This cover closes a pool robot's hull from above, and people haul the robot out by it. Datum: front axle line; x sideways, y rearwards, z from the floor, mm.
1. Eight 3.5 mm screws from below at x ±145; y -28, 55, 165, 320; lug tops z 135, 147, 147, 143.
2. Tub rim: z 153.5, x ±139, front y -4; at the stern it drops to z 85, y 379. Little water may bypass it. Side plates, top z 158.1, close the shell's ends at x ±153.5.
3. A basket, 212 wide, y 46 to 176, with ears to x ±122 at y 140, lifts out. Its dome and a control panel (234 x 35, from y 0) sit at z 157; the panel's tray, 157 x 27 round y 17.5, hangs below.
4. Sensors look forward at x ±109, y -58, z 119.5; windows 28 x 15. Each hangs by two 3.5 mm screws, 11 mm either side of its middle, at y -37, z 127.
5. Pump housing: screws at x ±68, y 184.5, z 226. It meets the dome on a plane through y 182, z 160 and y 197, z 260. A foam float, 173 wide, y 201 to 299, goes in from above before it.
6. Brush: radius 47.5, axis y -45, z 47.
7. Handle: 200 N forwards.
8. Sun, pool water; 20,000 a year.

Sun and 20,000 a year point to ASA, injection moulded, with 3.5 mm walls. Slides form the sensor recesses and the inside of the cheeks beside the brush.

The handle is the nose itself, with an opening behind it about 174 mm wide for the fingers. Five ribs tie the nose to the opening's front wall. At each side a web runs from the nose past the first screw to the second, which takes the pull from the skin to the screws. Between the opening's end and the web, some 57 mm, the skin alone carries it. If the front pair takes all of it, each screw carries 100 N. The bar's own strength is to be tested. A floor 2.5 mm thick, with its underside at z 104, closes the opening. Without it the opening would end 9 mm above the driven brush, which can draw fingers in against the nose's edge. The floor leaves the fingers some 36 mm of depth behind the bar. Five slots drain it, each 20 mm long and 4 mm wide, too narrow for a child's fingertip.

A rib 2 mm thick at its tip comes down on the tub's rim at the front and along both sides, which keeps the pump drawing through the inlet. At the stern the shell's lower edge meets the tub's. The panel and dome share one sunken seat at z 157, with openings below for basket, panel tray and water. Inside the nose's lower edge a bevel at radius 48.7 mm leaves 1.2 mm round the brush's 47.5 mm.

The model, in CadQuery:

```python
"""Upper shell."""

import math
import cadquery as cq

WALL, SKIN, DRAFT = 3.5, 2.5, 1  # walls of housings and of covers; draft in degrees
PILOT = 2.8
BOSS = 7.5
WHEELBASE = 302
AXLE_Z, BODY_Z = 87, 85  # heights of both axles, and of the middle of the body's round ends
FRONT_AXLE = (0, AXLE_Z)
BRUSH_REACH, BRUSH_ANGLE = 60, 221.5
PUMP_Y = 247
SIDE_X = 153.5
BODY_R, DECK_Z, SCOOP_X = 77, 159, 130
SCOOP = [(-75, 128), (-8, DECK_Z), (380, DECK_Z)]
POCKET_Z, PANEL_END, SKIRT_PLAY = 157, 35, 1
PANEL_OUTLINE = [(103, 0), (117, PANEL_END)]
SKIRT_OUTLINE = [(117.3, PANEL_END + 0.6), (129, 68), (136, 120), (133, 180)]
HANDLE = [(88, -44), (73, -9)]
HANDLE_RIBS = (-66, -33, 0, 33, 66)
HANDLE_FLOOR = 104  # underside of the floor that keeps fingers off the brush
HANDLE_DRAINS, HANDLE_SLOT = [(x, -26.5) for x in (-60, -30, 0, 30, 60)], (4, 20)  # slots in that floor, too narrow for a fingertip
EYE_X, EYE_Y, EYE_Z = 109, -58, 118
EYE_MOUTH, EYE_FLOOR = (34, -9.5, 12), (29, -6.5, 9.5)  # the recess round each window: its width, and its lower and upper edge from EYE_Z
EYE_EARS = [(s * 11, 21) for s in (1, -1)]
CHEEK = [(130, BODY_Z), (135, 76), (137, 62), (142, 50), (150, 43), (SIDE_X + 1, 43), (SIDE_X + 1, BODY_Z)]
LUG_X, LUG_HALF, LUGS = 145, 9, [(-28, 135), (55, 147), (165, 147), (320, 143)]  # the shell's screws, as (y, z); the first carry the handle
SHELL_SCREWS = [((s * LUG_X, y), z) for s in (1, -1) for y, z in LUGS]
SHELL_PILOTS = (16, 11.5, 11.5, 13)  # their holes core the bosses out up to the skin
NOSE_RIB = 147  # under the deck beside the panel, from the first screw to the second
BROW = (205, 246)
SEAM = ((182, 160), (197, 260))  # where the dome lifts off the pump housing, as (y, z); both are cut from one skin, so it lies flush
TAIL = [(105, 165), (103, 194), (96, 232), (77, 272), (42, 302), (0, 311)]
FOOT = [((155, 112), [(0, 20), (62, 20), (116, 32), (139, 74), (145, 124), (146, 158), (145, 188), (139, 270), (121, 361), (67, 370), (0, 370)]),
        ((162, 160), [(0, 38), (48, 41), (93, 56), (116, 88), (126, 128), (130, 160), (130, 189), (122, 262), (108, 343), (60, 352), (0, 352)]),
        ((173, 186), [(0, 47), (40, 51), (74, 68), (99, 96), (112, 131), (118, 162), (119, 190), (111, 250), (95, 312), (53, 330), (0, 332)]),
        ((189, 215), [(0, 56), (35, 60), (65, 75), (92, 99), (107, 131), (110.5, 164), (109, 192), (101, 238), (83, 284), (45, 310), (0, 316)]),
        (BROW, [(0, 66), (31, 70), (59, 82), (88, 101), (103, 131)] + TAIL)]
HOUSING_SCREWS, TAB_Z = [(s * 68, 184.5) for s in (1, -1)], 226
HUMP_MOUTH = [(90, 199), (86, 231), (69, 267), (38, 294), (0, 302)]
BRUSH_R = 47.5
FIN_ROOM = 1.2  # between the fins' tips and the inside of the shell's nose
TUB_X, TUB_Z, TUB_RIM = 139, 14, 153.5
TUB_FRONT = ((6, TUB_Z), (-4, TUB_RIM))
BASKET_X = 106
BASKET_Y = (46, 176)
BASKET_EAR = (115, 140)
PANEL_BOARD = (150, 20)
PANEL_AT = (0, 17.5)


def polar(r, angle, centre=(0, 0)):
    return centre[0] + r * math.cos(math.radians(angle)), centre[1] + r * math.sin(math.radians(angle))


def bearing_of(a, b):
    """The angle at which b is seen from a."""
    return math.degrees(math.atan2(b[1] - a[1], b[0] - a[0]))


def tan(angle):
    return math.tan(math.radians(angle))


BRUSH_AXIS = polar(BRUSH_REACH, BRUSH_ANGLE, FRONT_AXLE)
BROW_PLANE = cq.Plane((0, 40, BROW[0]), (1, 0, 0), (0, BROW[0] - BROW[1], 300))
SEAM_PLANE = cq.Plane((0, *SEAM[0]), (1, 0, 0), (0, SEAM[1][1] - SEAM[0][1], SEAM[0][0] - SEAM[1][0]))  # its Z points rearwards


def outline(points):
    return cq.Sketch().polygon([*points, points[0]])


def both_sides(half):
    """A symmetric outline from its half at positive x."""
    return [*half, *((-x, y) for x, y in reversed(half) if x)]


def gathered(parts):
    """The solids of several parts on one stack."""
    return cq.Workplane().newObject([solid for part in parts for solid in part.solids().vals()])


def prism(face, z0, z1, draft=0):
    """A flat sketch raised from z0 to z1; with draft it narrows towards z1."""
    solid = cq.Workplane("XY").placeSketch(face).extrude(abs(z1 - z0), taper=draft)
    return (solid if z1 > z0 else solid.mirror("XY")).translate((0, 0, z0))


def block(x0, x1, y0, y1, z0, z1, r=0, draft=0):
    face = outline([(x0, y0), (x1, y0), (x1, y1), (x0, y1)])
    return prism(face.vertices().fillet(r).reset() if r else face, z0, z1, draft)


def pad(at, size, z0, z1, r=0, draft=0):
    return block(at[0] - size[0] / 2, at[0] + size[0] / 2, at[1] - size[1] / 2, at[1] + size[1] / 2, z0, z1, r, draft)


def across(points, x0, x1):
    """A profile of (y, z) drawn out along x."""
    return cq.Workplane("YZ", origin=(x0, 0, 0)).polyline(points).close().extrude(x1 - x0)


def along(points, y0, y1):
    """A profile of (x, z) drawn out along y."""
    return cq.Workplane("XZ", origin=(0, y0, 0)).polyline(points).close().extrude(y0 - y1)


def turned(profile, at=(0, 0)):
    """A profile of (radius, z) revolved about an upright axis."""
    return cq.Workplane("XZ").polyline(profile).close().revolve(360, (0, 0, 0), (0, 1, 0)).translate((*at, 0))


def pegs(places, d, root, tip, draft=DRAFT):
    """Round posts, or holes, that measure d at the tip and widen to the root."""
    return [turned([(0, root), (d / 2 + abs(tip - root) * tan(draft), root), (d / 2, tip), (0, tip)], at) for at in places]


def pilots(places, mouth, floor, d=PILOT, draft=0):
    """Blind holes for thread-forming screws, with a lead-in; drafted ones measure d halfway down."""
    lead, lean = math.copysign(0.5, floor - mouth), abs(floor - mouth) * tan(draft) / 2
    return [turned([(0, mouth), (d / 2 + 0.5, mouth), (d / 2 + lean, mouth + lead), (d / 2 - lean, floor), (0, floor)], at) for at in places]


def rib(a, b, root, tip, t=1.6):
    """A drafted rib from a to b that is t thick at its tip."""
    wide = t + 2 * abs(tip - root) * tan(0.6)
    blade = block(0, math.dist(a, b), -wide / 2, wide / 2, root, tip, draft=0.6)
    return blade.rotate((0, 0, 0), (0, 0, 1), bearing_of(a, b)).translate((*a, 0))


def web(at, way, profile, root, tip, t=2):
    """An upright, drafted rib with a profile of (distance from at, z) in the direction way; it is t thick at the height tip."""
    far = [u for u, _ in profile]
    blade = rib((min(far) - 3, 0), (max(far) + 3, 0), root, tip, t).intersect(along(profile, -t - 3, t + 3))
    return blade.rotate((0, 0, 0), (0, 0, 1), way).translate((*at, 0))


def flipped(shape):
    return shape.mirror("YZ")


def beyond(plane, offset=0):
    """All that lies more than offset along a plane's Z; the negative side is had from before()."""
    return cq.Workplane(plane).workplane(offset=offset).rect(1200, 1200).extrude(600)


def before(plane, offset=0):
    return cq.Workplane(plane).workplane(offset=offset).rect(1200, 1200).extrude(-600)


def sculpted(sections, wall=0):
    """A smooth solid through the hump's sections, listed from below; each gives its plane's heights at y = 40 and y = 340, then (x, y) from nose to tail. With wall: the room inside, which runs out past each end."""
    rings = [[cq.Vector(x, y, low + (high - low) * (y - 40) / 300) for x, y in both_sides(half)] for (low, high), half in sections]
    count, last = len(rings[0]), len(rings) - 1
    steps = [sum((ring[(i + 1) % count] - ring[i]).Length for ring in rings) for i in range(count)]
    spots = [sum(steps[:i]) / sum(steps) for i in range(count + 1)]

    def inside(k, i):
        ring = rings[k]
        way = (ring[(i + 1) % count] - ring[i]).normalized() + (ring[i] - ring[i - 1]).normalized()
        rise = sum(((rings[j + 1][i] - rings[j][i]).normalized() for j in (k - 1, k) if 0 <= j < last), cq.Vector())
        normal = way.cross(rise).normalized()
        if 0 < k < last:
            return ring[i] - normal * wall
        low, high = sections[k][0]
        level = cq.Vector(0, low - high, 300).normalized()
        shift = 0.5 if k else -wall
        flat = normal - level * normal.dot(level)
        return ring[i] + level * shift - flat.normalized() * min(max((wall + shift * normal.dot(level)) / flat.Length, 0), 2 * wall)

    if wall:
        rings = [[inside(k, i) for i in range(count)] for k in range(last + 1)]

    def section(ring):
        nose = (ring[1] - ring[-1]) * (0.52 / spots[1])  # each section starts and ends square to the middle plane
        return cq.Wire.assembleEdges([cq.Edge.makeSpline([*ring, ring[0]], tangents=[nose, nose], parameters=spots, scale=False)])

    return cq.Workplane(obj=cq.Solid.makeLoft([section(ring) for ring in rings]))


def scoop(drop):
    """What the sunken deck takes from the round body; drop lowers it for the inside."""
    path = cq.Wire.makePolygon([cq.Vector(0, *p) for p in SCOOP]).fillet(30)
    x = SCOOP_X + drop * 0.2
    section = outline(both_sides([(x, -drop), (x + 20, 8 - drop), (x + 20, 30)])).vertices("<Y").fillet(20 + drop).reset()
    start = cq.Plane((0, *SCOOP[0]), (-1, 0, 0), (0, SCOOP[1][0] - SCOOP[0][0], SCOOP[1][1] - SCOOP[0][1]))
    return cq.Workplane(start).placeSketch(section).sweep(path, transition="transformed")


def blended(result, a, b, r):
    """The result, with the edges rounded in which the skins of a and b meet."""
    skins = (a.shells().val(), b.shells().val())

    def shared(edge):
        middle = cq.Vertex.makeVertex(*edge.positionAt(0.5).toTuple())
        return all(skin.distance(middle) < 0.001 for skin in skins)

    return result.edges().filter(shared).fillet(r)


def blended_cut(body, tool, r):
    return blended(body.cut(tool), body, tool, r)


def skirt(grow, z0, z1):
    """The plan of the panel and the dome's skirt, raised from z0 to z1."""
    side = [(x + grow, y) for x, y in SKIRT_OUTLINE]
    other = [(-x, y) for x, y in reversed(side)]
    end = (side[-1][0] - 2, side[-1][1] + 24)
    nose = (PANEL_OUTLINE[0][0] + grow, -grow)
    return (
        cq.Workplane("XY", origin=(0, 0, z0))
        .moveTo(*nose)
        .lineTo(*side[0])
        .spline(side[1:], includeCurrent=True)
        .lineTo(*end)
        .lineTo(-end[0], end[1])
        .lineTo(*other[0])
        .spline(other[1:], includeCurrent=True)
        .lineTo(-nose[0], nose[1])
        .close()
        .extrude(z1 - z0)
    )


def handle_well(grow, top, bottom):
    (x0, y0), (x1, y1) = HANDLE
    face = outline(both_sides([(x0 + 1.5 * grow, y0 - grow), (x1 + 0.6 * grow, y1 + grow)]))
    face = face.vertices(">Y").fillet(22 + grow).reset().vertices("<Y").fillet(4 + grow).reset()
    return prism(face, top, bottom, 2)


def eye_funnel(x):
    """The recess in front of a forward sensor."""
    def mouth(w, low, high, r):
        return outline(both_sides([(w / 2, low), (w / 2, high)])).vertices().fillet(r).reset()
    return (
        cq.Workplane("XZ", origin=(x, EYE_Y, EYE_Z))
        .placeSketch(mouth(*EYE_FLOOR, 2), mouth(*EYE_MOUTH, 3).moved(cq.Location(cq.Vector(0, 0, 20))))
        .loft(ruled=True)
    )


def eye_wall(x, t=2.2):
    """What stands round that recess inside the shell."""
    front, back = EYE_Y - 22, EYE_Y + t
    plan = outline([(x + u, y) for u, y in both_sides([(EYE_MOUTH[0] / 2 + 0.6 + t, front), (EYE_FLOOR[0] / 2 + t, back)])])
    side = [(front, EYE_Z + EYE_MOUTH[1] - 0.3 - t), (back, EYE_Z + EYE_FLOOR[1] + 0.3 - t), (back, 150), (front, 150)]
    return prism(plan, EYE_Z + 22, EYE_Z - 16, 0.7).intersect(across(side, x - 30, x + 30))


def hump_opening(top, bottom):
    """The mouth of the hump, which takes the float."""
    points = both_sides(HUMP_MOUTH)
    return (
        cq.Workplane("XY", origin=(0, 0, top))
        .spline(points)
        .close()
        .workplane(offset=bottom - top)
        .spline([(0.97 * x, PUMP_Y + 0.97 * (y - PUMP_Y)) for x, y in points])
        .close()
        .loft(ruled=True)
    )


def drum(r, x):
    """The body's side profile, with its round ends, from -x to x."""
    return cq.Workplane("YZ", origin=(-x, WHEELBASE / 2, BODY_Z)).slot2D(WHEELBASE + 2 * r, 2 * r).extrude(2 * x)


deck, hump = blended_cut(drum(BODY_R, SIDE_X), scoop(0), 14), sculpted(FOOT)
outer = blended(deck.union(hump.intersect(beyond(SEAM_PLANE, 0.3))), deck, hump, 2)
for recess, r in ((handle_well(0, 165, HANDLE_FLOOR + SKIN), 2.5), (eye_funnel(EYE_X), 1.5), (eye_funnel(-EYE_X), 1.5)):
    outer = blended_cut(outer, recess, r)

# draft inside the cheeks
x0, x1, r = CHEEK[0][0] + 3, SIDE_X + 1, BODY_R - WALL + 0.05
flare = (
    cq.Workplane("XY", origin=(0, 0, BODY_Z))
    .polyline([(x0, 0), (x0, r), (x1, r + (x1 - x0) * tan(0.7)), (x1, 0)])
    .close()
    .revolve(360, (0, 0, 0), (1, 0, 0))
    .intersect(block(-160, 160, -90, -52, 0, 200))
)
room = (
    drum(BODY_R - WALL, SIDE_X + 1)
    .union(gathered([flare, flipped(flare)]))
    .cut(gathered([scoop(WALL), handle_well(SKIN, 165, HANDLE_FLOOR), eye_wall(EYE_X), eye_wall(-EYE_X)]))
)
within, cheek = drum(BODY_R - 1, SIDE_X).cut(scoop(1)), along(CHEEK, -BODY_R - 1, -40)

shell = outer.cut(room.union(sculpted(FOOT, WALL).intersect(beyond(SEAM_PLANE, 0.3 + WALL)).intersect(before(BROW_PLANE, -WALL))))
shell = shell.cut(block(-160, 160, -90, 400, 0, BODY_Z).cut(gathered([cheek, flipped(cheek)])))
# bevel inside the nose's lower edge
shell = shell.cut(cq.Workplane("YZ", origin=(1 - CHEEK[0][0], *BRUSH_AXIS)).circle(BRUSH_R + FIN_ROOM).extrude(2 * (CHEEK[0][0] - 1)))
# drain slots in the handle's floor
shell = shell.cut(gathered([pad(at, HANDLE_SLOT, HANDLE_FLOOR + SKIN + 1, HANDLE_FLOOR - 1, 1.5, DRAFT) for at in HANDLE_DRAINS]))

# rib that meets the tub's rim, so that the pump draws through the inlet
front, edge = TUB_FRONT[1][0] + WALL / 2, TUB_X - WALL / 2
rim = [((-edge - 1, front), (edge + 1, front)), *(((s * edge, front), (s * edge, 332)) for s in (1, -1))]
shell = shell.union(gathered([rib(a, b, 163, TUB_RIM, 2).intersect(within) for a, b in rim]))

# sunken seat for the panel and the dome's skirt
shell = shell.union(skirt(SKIRT_PLAY + SKIN, POCKET_Z - WALL, DECK_Z + 2).intersect(before(SEAM_PLANE, WALL)).intersect(within))
shell = shell.cut(skirt(SKIRT_PLAY, POCKET_Z, POCKET_Z + 6).intersect(before(SEAM_PLANE, 0.3)))

# openings of the forward sensors, and behind them bosses
for x in (EYE_X, -EYE_X):
    ears = [(x + u, EYE_Y + v) for u, v in EYE_EARS]
    shell = shell.union(gathered([p.intersect(within) for p in pegs(ears, BOSS, 160, EYE_Z + 9)]))
    window = block(x - 12, x + 12, EYE_Y - 1, EYE_Y + 4, EYE_Z - 4.5, EYE_Z + 7.5)
    shell = shell.cut(gathered([window, *pilots(ears, EYE_Z + 9, EYE_Z + 23.5)]))

# openings for basket, panel and water
shell = shell.cut(gathered([
    block(-BASKET_X - 2.5, BASKET_X + 2.5, BASKET_Y[0] - 7, BASKET_Y[1] + 2, 150, POCKET_Z + 1, 6),
    pad((0, BASKET_EAR[1]), (2 * BASKET_EAR[0] + 18, 20), 150, POCKET_Z + 1, 4),
    pad(PANEL_AT, (PANEL_BOARD[0] + 9, PANEL_BOARD[1] + 9), 150, POCKET_Z + 1, 4),
    along(both_sides([(98, 150), (86, TAB_Z - 13)]), BASKET_Y[1], 196),
    hump_opening(250, 215),
]))

# bosses for the tub and the pump housing
shell = shell.union(gathered([pegs([at], BOSS, 163, z)[0].intersect(within) for at, z in SHELL_SCREWS] + pegs(HOUSING_SCREWS, BOSS, TAB_Z, TAB_Z - 13)))
shell = shell.union(gathered([rib((x + u, y), (x + u, y + 8.8), TAB_Z - 13, TAB_Z - 0.6, 2) for x, y in HOUSING_SCREWS for u in (-2.4, 2.4)]))

# ribs that carry the handle's pull to the nose, and from there to those screws
well = handle_well(1, 165, 100)
shell = shell.union(gathered([rib((x, -BODY_R), (x, HANDLE[0][1] + 3), 150, 105, 1.5).cut(well).intersect(within) for x in HANDLE_RIBS]))
(y0, z0), (y1, _) = LUGS[:2]
profile = [(-70, 112), (y0 - LUG_HALF - 6, 112), (y0 - LUG_HALF - 1, z0 + 0.5), (y0 + LUG_HALF, z0 + 0.5), (y1 - LUG_HALF - 3, NOSE_RIB - 5),
           (y1 - LUG_HALF - 1, NOSE_RIB + 0.5), (y1, NOSE_RIB + 0.5), (y1, 163), (-70, 163)]
shell = shell.union(gathered([
    web((s * LUG_X, 0), 90, profile, 163, 112, 1.6).intersect(within).intersect(block(-160, 160, -55, y1, 100, 163)) for s in (1, -1)
]))
shell = shell.cut(gathered(
    [pilots([at], z, z + depth, draft=0.55)[0] for (at, z), depth in zip(SHELL_SCREWS, 2 * SHELL_PILOTS)]
    + pilots(HOUSING_SCREWS, TAB_Z, TAB_Z - 11.5)
    + pegs(HOUSING_SCREWS, 13, TAB_Z + 10, TAB_Z)
))

result = shell
```
